Grass is cut by five loose blades under a mower's disc, which turns at 2,500 rpm, first one way and then the other. Each blade swings on a 6 mm shoulder whose axis is 103 mm from the disc's centre. The shoulder leaves a gap of 1 mm between the disc and a screw head 10 mm across. The tips must sweep a circle of 260 mm, and the guard round them has an inside radius of 137 mm. A blade that hits a stone has to swing back freely and straighten out again. Owners replace the set themselves, so with one set per mower we need 50,000 a year, before spares.

Strip of hardened spring steel, 0.6 mm thick, holds an edge and leaves 0.4 mm of free height in the gap. The blade is 35 x 18 mm, blanked and pierced in one stroke, which suits the number. A 6.3 mm hole lets it swing on the shoulder. It sits near one end, so the tip reaches 26.8 mm past the pivot and the corners sweep radius 130.

Both long sides are ground at 18 degrees down to a 0.1 mm edge, because the disc runs both ways and wears them in turn. The corners are rounded to 1 mm.

The blade weighs about 2.6 g, with its centre near radius 113 mm. At 262 rad/s it pulls on the shoulder with about 20 N. That is enough to straighten it after a blow, and only 6 MPa of pressure in the hole.

The part in CadQuery (millimetres):

```python
"""Blade. A razor blade with two edges, for a disc that runs both ways."""

import math
import cadquery as cq

CUT_R = 130
BLADE_R = 103
BLADE_SIZE = (35, 18, 0.6)
BLADE_HOLE = 6.3

BLADE_TIP = math.sqrt(CUT_R**2 - (BLADE_SIZE[1] / 2 - 1) ** 2) - BLADE_R
BLADE_BEVEL, BLADE_LAND = 18, 0.1

long, wide, thick = BLADE_SIZE
run = (thick - BLADE_LAND) / math.tan(math.radians(BLADE_BEVEL))

bevels = (
    cq.Workplane("YZ")
    .polyline([
        (wide / 2, -1),
        (wide / 2, BLADE_LAND),
        (wide / 2 - 2 * run, 2 * thick - BLADE_LAND),
        (-wide / 2 + 2 * run, 2 * thick - BLADE_LAND),
        (-wide / 2, BLADE_LAND),
        (-wide / 2, -1),
    ])
    .close()
    .extrude(long, both=True)
)

blade = (
    cq.Workplane("XY")
    .box(long, wide, thick, centered=(True, True, False))
    .edges("|Z")
    .fillet(1)
    .translate((BLADE_TIP - long / 2, 0, 0))
    .cut(cq.Workplane("XY").circle(BLADE_HOLE / 2).extrude(thick))
    .intersect(bevels)
)

result = blade
```
